Under a spraying drone, a crossbar keeps the two landing skids from spreading. Each end of it is held to a skid leg between two half shells; this is the half that takes the screws. The datum is where the two axes cross, x along the bar toward the drone's middle, y up the leg.
- Leg: tube of 28 mm, its top leaning 4° toward +x.
- Crossbar: tube of 20 mm, starting at x = 17, with a 3.6 mm hole across it at x = 46.
- Other half: meets this one at the plane of both axes. Its 3.5 mm self-tapping screws come through at (22, ±24), reaching 8 mm past the plane, and at (46, 0), reaching 17.5 mm.
- Load: 230 N along the bar in a hard, skidding landing.
- Fertiliser, mud, sun.
- 120,000 a year; the same part at all four joints.

The shell must grip two tubes of different size without marking or drilling the leg. Moulded PA6-GF30 suits 120,000 a year and holds self-tapping screws, so no inserts are needed.

Both bores have the tubes' own diameters, with 3 mm of wall round them. The face stops 0.5 mm short of the common plane. With the same on the other half, a 1 mm gap remains, and the screws close on the tubes before the halves meet.

A web joins the two barrels and carries the screw bosses, 8.5 mm across with 2.6 mm pilot holes. Two bosses sit beside the bar, close to the leg. The third lies behind the bar and is 18 mm deep, so its screw passes through the tube and still finds about 7.5 mm of plastic. That screw takes the 230 N positively, and the bar can't creep out if the grip relaxes.

The model, in build123d:

```python
"""Tee clamp. Half of the clamp between leg (along y) and crossbar (along x)."""

from math import cos, radians, sin, tan
from build123d import *

X = Vector(1, 0, 0)
Z = Vector(0, 0, 1)
DRAFT = 1
CORNER_R = 1.2
SKID_D = 28
SKID_LEAN = 4
CROSSBAR_D = 20
TEE_SCREWS, TEE_SLIT = [(22, 24), (22, -24), (46, 0)], 1


def polar(r, angle, z=0):
    return Vector(r * cos(radians(angle)), r * sin(radians(angle)), z)


HERE = Location()


def outline(points, r=0, inset=0):
    """A sketch through corners (x, y) or (x, y, radius); its inset() gives it again, smaller all round."""
    if sum(a[0] * b[1] - b[0] * a[1] for a, b in zip(points, [*points[1:], points[0]])) < 0:
        points = points[::-1]
    corners, marks, edges = [Vector(c[0], c[1]) for c in points], [], []
    for k, c in enumerate(corners):
        a, b = (c - corners[k - 1]).normalized(), (corners[(k + 1) % len(corners)] - c).normalized()
        c, left = c + Z.cross(a + b) * (inset / (1 + a.dot(b))), 1 if a.cross(b).Z > 0 else -1
        if radius := points[k][2] if len(points[k]) > 2 else r:
            radius, half = max(radius - left * inset, 0.2), radians(a.get_angle(b)) / 2
            marks.append([c - a * radius * tan(half), c + (b - a).normalized() * radius * (1 / cos(half) - 1), c + b * radius * tan(half)])
        else:
            marks.append([c])
    for k, (mark, following) in enumerate(zip(marks, [*marks[1:], marks[0]])):
        assert (following[0] - mark[-1]).dot(corners[(k + 1) % len(corners)] - corners[k]) > 0, f"no room for the radius at {points[k]}"
        edges += [Edge.make_three_point_arc(*mark)] if len(mark) > 1 else []
        edges.append(Edge.make_line(mark[-1], following[0]))
    sketch = Face(Wire(edges))
    sketch.inset = lambda more: outline(points, r, inset + more)
    return sketch


def rect(x0, x1, y0, y1, r=0):
    return outline([(x0, y0), (x1, y0), (x1, y1), (x0, y1)], r)


def prism(sketch, z0, z1, draft=DRAFT, at=HERE):
    """The sketch extruded from z0 to z1, narrowing by the draft."""
    if not draft:
        return at * Solid.extrude(Pos(0, 0, z0) * sketch, Z * (z1 - z0))
    top = sketch.inset(abs(z1 - z0) * tan(radians(draft)))
    return at * Solid.make_loft([Pos(0, 0, z0) * sketch.outer_wire(), Pos(0, 0, z1) * top.outer_wire()], ruled=True)


def peg(start, way, d, length, draft=0):
    plane = Plane(Vector(start), z_dir=way)
    return Solid.make_cone(d / 2, d / 2 - length * tan(radians(draft)), length, plane) if draft else Solid.make_cylinder(d / 2, length, plane)


def cut(*solids):
    add(list(solids), mode=Mode.SUBTRACT)


def keep(solid):
    add(solid, mode=Mode.INTERSECT)


def pad(*sizes, **more):
    add(prism(*sizes, **more))


def boss(*sizes):
    add(peg(*sizes))


def bore(*sizes):
    cut(peg(*sizes))


threaded = True

leg, half = polar(1, 90 - SKID_LEAN * cos(radians(15))), -1 if threaded else 1
with BuildPart() as p:
    boss(leg * -40, leg, SKID_D + 6, 80)
    boss((0, 0, 0), X, CROSSBAR_D + 6, 60)
    pad(outline([(8, -31, 0), (26, -31), (46, -9, 0), (46, 9, 0), (26, 31), (8, 31, 0)], 5), 0, 3 * half)
    web = p.edges().filter_by_position(Axis.Z, 3 * half - 0.1, 3 * half + 0.1)
    fillet(web.filter_by(Axis((0, 0, 0), leg)) + web.filter_by(Axis.X).filter_by_position(Axis.Y, -20, 20), CORNER_R)
    add([peg((x, y, 0), Z * half, 8.5, ((10, 18) if threaded else (5, 14.5))[y == 0], DRAFT) for x, y in TEE_SCREWS])
    keep(prism(rect(-30, 55, -32, 32), TEE_SLIT / 2 * half, 20 * half, 2))
    bore(leg * -50, leg, SKID_D, 100)
    bore((0, 0, 0), X, CROSSBAR_D, 70)
    cut(*[peg((x, y, 0), Z * half, 2.6 if threaded else 3.7, 19, -0.55) for x, y in TEE_SCREWS])

result = p.part
```
